The hatch of a small foam airplane is held at its front by a quarter-turn latch. This is the bar under the hatch that turns beneath the fuselage's shoulders. The datum is the spindle's axis, seen from above.

- Open, the bar lies fore and aft; it turns 90° anticlockwise to lock.
- The shoulders' edges are 41 mm to each side. The pocket under them is 5 mm high and lets the bar swing to a radius of 48 mm.
- When open, it leaves forward through a notch 18 mm wide.
- The spindle ends in a key 7.5 x 2.4 mm and 1.7 mm high, lying fore and aft when open; an M3 screw and nut clamp the bar to it.
- A fixed stop post, 3.4 mm in diameter, stands 8.7 mm to the right and 8.7 mm ahead.
- A sprung ball nose of 2 mm radius presses down 12 mm aft of the axis and must hold both positions.
- Air lifts the hatch's front with 7 N.
- 10,000 a year.

Everything here happens in one plane, so a laser-cut plate of 2 mm birch plywood serves. It is also thicker than the 1.7 mm key, which lets the screw clamp the wood and not the spindle.

The bar is 92 mm long, which puts 5 mm under each shoulder. Its width of 14 mm brings one arm against the stop post when open and the other when locked, and passes the 18 mm notch.

Each end carries 3.5 N about 43.5 mm out, or 152 N mm. Beside the screw hole the bar alone has 10.8 mm of width, which gives 21 MPa. That is well within birch plywood's strength along its outer grain, about 60 MPa, but across it a thin three-ply sheet bears only about 10 MPa. The outer grain must therefore run along the bar.

Two 2.8 mm holes, 12 mm from the axis and 90° apart, take the ball nose; it meets their edges at about 45°, so it holds but can be turned out. One hole lies in the bar. The other needs a rounded lobe of 17 mm radius on one side, which also gives the nose a track between them.

The part in CadQuery (millimetres):

```python
"""Latch tongue, its underside on z = 0. When it is open, x points aft and y to the right."""

import cadquery as cq

PLY = 2  # birch plywood
PLAY = 0.2  # of the key's width in its slot
TONGUE = (92, 14)
LATCH_TURN = 90
FINGER_WIDE = 5
DETENT_R = 12
DETENT_D = 2.8
SPINDLE_D = 8
SPINDLE_KEY = 2.4


def keyhole():
    """For the latch's screw and the key at the spindle's end."""
    key = cq.Workplane("XY").rect(SPINDLE_D + PLAY, SPINDLE_KEY + PLAY).extrude(PLY)
    screw = cq.Workplane("XY").circle(3.2 / 2).extrude(PLY)
    return key.union(screw)


# the detent's track, on one side of the bar
track = (
    cq.Workplane("XY")
    .circle(DETENT_R + FINGER_WIDE)
    .extrude(PLY)
    .intersect(
        cq.Workplane("XY")
        .box(FINGER_WIDE + TONGUE[0], TONGUE[0], PLY, centered=False)
        .translate((-FINGER_WIDE, -TONGUE[0], 0))
    )
)

# locked and open
detents = (
    cq.Workplane("XY")
    .polarArray(DETENT_R, -LATCH_TURN, LATCH_TURN, 2)
    .circle(DETENT_D / 2)
    .extrude(PLY)
)

tongue = (
    cq.Workplane("XY")
    .slot2D(*TONGUE)
    .extrude(PLY)
    .union(track)
    .cut(keyhole())
    .cut(detents)
)

result = tongue
```
